- Closes the outlet under a drone's spray tank and carries the hose connection. The user takes it off by hand, with wet gloves, to clean the strainer.
- Datum: the rim of the tank's neck, which points down.
- Neck: M40 x 2 outside thread, from 1.5 to 14 mm behind the rim; a wider foot begins at 17 mm.
- Strainer: its rubber rim, 37 mm across and 2 mm thick, lies on the neck's rim and is the gasket. Squeeze it by about 0.3 mm.
- Hose: a swivelling elbow with a G1/4 thread, 7 mm long, on the neck's axis.
- Pressure: the height of liquid in the tank, under 0.05 bar.
- Crop chemicals.
- 200 a year.

At 200 a year a mould for a threaded cap isn't worth its price, so I turn it from acetal bar. Acetal cuts clean threads and runs easily on a plastic neck; each spray chemical still has to be checked.

The M40 x 2 thread runs to 15 mm below the ceiling, behind a 3 mm relief that lets the tool run out. With the gasket squeezed, the cap ends more than 2 mm short of the neck's foot, so it always tightens on the rubber. The ceiling is flat and presses on the whole rim.

The top is 9 mm thick and takes all 7 mm of the elbow's thread. As the elbow swivels, the cap unscrews without winding up the hose.

For wet gloves the cap is 58 mm across, with eight grips plunged 4 mm deep by a 16 mm cutter. They still leave 4.7 mm of wall outside the thread relief.

The model, in build123d:

```python
"""Outlet cap, drawn upside down: +z points down, away from the tank, and z = 0 lies 1.7 mm past the neck's rim."""

import math
from build123d import *

THREAD_RELIEF = 0.6
OUTLET_D = 40
OUTLET_PITCH = 2
OUTLET_CAP_D, OUTLET_CAP_H, OUTLET_CAP_T, OUTLET_GRIPS, OUTLET_GRIP_D, OUTLET_GRIP_DEPTH = 58, 24, 9, 8, 16, 4
PORT_D = 13.16
UP = (Align.CENTER, Align.CENTER, Align.MIN)
CUT = Mode.SUBTRACT


def rod(d, z0, z1, mode=Mode.ADD):
    """A cylinder along z, from z0 to z1, at the present locations."""
    with Locations((0, 0, min(z0, z1))):
        Cylinder(d / 2, abs(z1 - z0), align=UP, mode=mode)


def section(profile):
    """Half the section of a round piece, from its (diameter, z) corners; a third number chamfers that corner."""
    with BuildSketch(Plane.XZ) as half:
        Polygon(*[(d / 2, z) for d, z in chamfered(profile)], align=None)
    return half.sketch


def chamfered(profile):
    points = []
    for k, (d, z, *size) in enumerate(profile):
        for d1, z1, *_ in (profile[k - 1], profile[(k + 1) % len(profile)]) if size else ():
            share = size[0] / math.hypot((d1 - d) / 2, z1 - z)
            points.append((d + (d1 - d) * share, z + (z1 - z) * share))
        points += [] if size else [(d, z)]
    return points


def cap_profile(d, height, top, thread, pitch, hole):
    """z = 0 at its inside ceiling, which presses on the gasket."""
    relief = 1.5 * pitch
    return [(hole, 0), (thread + THREAD_RELIEF, 0), (thread + THREAD_RELIEF, -relief), (thread, -relief), (thread, top - height), (d, top - height, 0.5), (d, top, 1.5), (hole, top)]


OUTLET_CAP_PROFILE = cap_profile(OUTLET_CAP_D, OUTLET_CAP_H, OUTLET_CAP_T, OUTLET_D, OUTLET_PITCH, PORT_D)
OUTLET_GRIP_R = (OUTLET_CAP_D + OUTLET_GRIP_D) / 2 - OUTLET_GRIP_DEPTH

with BuildPart() as cap:
    revolve(section(OUTLET_CAP_PROFILE), Axis.Z)
    with PolarLocations(OUTLET_GRIP_R, OUTLET_GRIPS):
        rod(OUTLET_GRIP_D, -OUTLET_CAP_H, OUTLET_CAP_T, CUT)

result = cap.part
```
